This part carries the left wing film of a toy bee and flaps it. The datum is the hinge axis; x runs forward, distances go outward from the axis.

- Bearings of 3.2 mm bore, 1.2 mm long, sit at x = 9.5, 18.4 and 31.6.
- A 3 mm thick drive rod at x = 12 has a notch 3.2 mm high. Its middle lies 9.1 mm inboard and 1.9 mm below the axis, and moves 1.2 mm up and down. A spring in the rod gives about 1 mm per newton, so that a pushed wing can reach its stops. The wing should then stand 12° up and swing about 15° in all.
- The body is open for the wing from x = 19.3 to 30.7.
- Stop edges lie 7 mm out and 5.65 mm above the axis, and 6.4 mm out and 4 mm below. They should act at about 23° up and 5° down.
- The 0.4 mm film lies underneath, with 3 mm holes at x = 11.3, 34.6 mm out, and x = 13, 23 mm out. A cap and a 2.2 mm tapping screw, reaching 4.6 mm in, clamp it at the outer hole.
- A child pushes with 5 N at 35 mm. Yearly need: 100,000.

A wing that children bend should give and come back, so the root is polypropylene, moulded in one piece and parted through the hinge.

A 3 mm barrel, 25 mm long, spans all three bearings. At x = 12 a lever reaches 9.3 mm inboard to a 3 mm knob; a stroke of 1.2 mm each way on that arm gives the 15°. The arm through the body's opening is 11 mm wide and 2.8 mm thick, then widens into a blade over the film.

Three ribs run over the stops on both faces. Their crests, 2.4 mm above and 3.4 mm below the middle plane, set the two stop angles. They also stiffen the arm: 5 N x 26 mm gives about 9 MPa in the plain plate and about half of that with ribs. A 2.9 mm peg keeps the film from turning. The screw's blind hole is 5.1 mm deep and runs into a boss on the upper face, since the blade alone is too thin for it.

The part in CadQuery (millimetres):

```python
"""Wing root left. The hinge is its x axis; z runs down, toward the film, and -y outward."""

import math
import cadquery as cq

DRAFT = 0.7
SLIGHT = 0.55
PILOT = 1.75
BOSS_D = 4.6
WING_BARREL = 3
WING_BEARINGS = (18.4, 31.6)
WING_LEVER = 9.3
WING_CRADLES = (9.5, *WING_BEARINGS)
ROD_X = 12
ROD_T = 3
ROOT_RIBS, ROOT_CRESTS = [(20.5, 16), (25, 24), (29.5, 24)], (3.4, -2.4)  # x and outer y; z on each face
ROOT_T = 2.8
CAP_AT = (11.3, 34.6)
FILM_PEG = (13, 23)


def lean(depth, draft=DRAFT):
    return abs(depth) * math.tan(math.radians(draft))


def post(x, y, d, root, tip, draft=DRAFT):
    """A drafted boss or cored hole along z, d across at its tip."""
    return cq.Workplane(obj=cq.Solid.makeCone(
        d / 2 + lean(tip - root, draft), d / 2, abs(tip - root),
        cq.Vector(x, y, root), cq.Vector(0, 0, math.copysign(1, tip - root)),
    ))


def pilot(x, y, mouth, end):
    """The drafted hole that a tapping screw bites in."""
    return post(x, y, PILOT - 2 * lean(end - mouth, SLIGHT), mouth - math.copysign(1, end - mouth), end, SLIGHT)


def pad(x0, x1, y0, y1, root, tip, draft=DRAFT):
    """A drafted rib, block or pocket along z, of these sizes at its tip."""
    more = lean(tip - root, draft)
    return (
        cq.Workplane("XY", origin=((x0 + x1) / 2, (y0 + y1) / 2, root))
        .rect(x1 - x0 + 2 * more, y1 - y0 + 2 * more)
        .workplane(offset=tip - root)
        .rect(x1 - x0, y1 - y0)
        .loft(ruled=True)
    )


def make_wing_root_right():
    """Hinge barrel, lever and the blade that carries the film; the hinge is its x axis."""
    root = (
        cq.Workplane("XY")
        .moveTo(19.5, 0)
        .lineTo(30.5, 0)
        .lineTo(30.5, 8)
        .lineTo(32.4, 21)
        .threePointArc((30, 28.5), (22.5, 33.5))
        .lineTo(17.5, 39.5)
        .threePointArc((10, 45.2), (-1.5, 46))
        .threePointArc((-0.8, 34), (4.3, 21.5))
        .threePointArc((10.5, 13), (19.5, 8.5))
        .close()
        .extrude(ROOT_T / 2, both=True)
    )
    lever = (
        cq.Workplane("YZ", origin=(ROD_X, 0, 0))
        .polyline([(0, 1.2), (-WING_LEVER, 0.7), (-WING_LEVER, -0.7), (0, -1.2)])
        .close()
        .extrude(ROD_T / 2 - 0.2, both=True)
    )
    root = root.union(lever)
    for y, rear, front in ((0, WING_CRADLES[0] - 1, WING_BEARINGS[1] + 2), (-WING_LEVER, ROD_X - ROD_T / 2, ROD_X + ROD_T / 2)):
        root = root.union(cq.Workplane("YZ", origin=(rear, y, 0)).circle(WING_BARREL / 2).extrude(front - rear))
    for x, end in ROOT_RIBS:  # ribs that carry the blade over its stops
        for crest in ROOT_CRESTS:
            skin = math.copysign(ROOT_T / 2 - 0.1, crest)
            rib = (
                cq.Workplane("YZ", origin=(x - 2, 0, 0))
                .polyline([(0.7, 0), (0.7, skin), (4, crest), (9, crest), (end, skin), (end, 0)])
                .close()
                .extrude(4)
                .intersect(pad(x - 0.8, x + 0.8, 0, end + 1, 0, 1.1 * crest, draft=1))
            )
            root = root.union(rib)
    return (
        root.union(post(*CAP_AT, BOSS_D, 0, -4.7))
        .union(post(*FILM_PEG, 2.9, 0, ROOT_T / 2 + 1.6))
        .cut(pilot(*CAP_AT, ROOT_T / 2, -3.7))
    )


def make_wing_root_left():
    return make_wing_root_right().mirror("XZ")


result = make_wing_root_left()
```
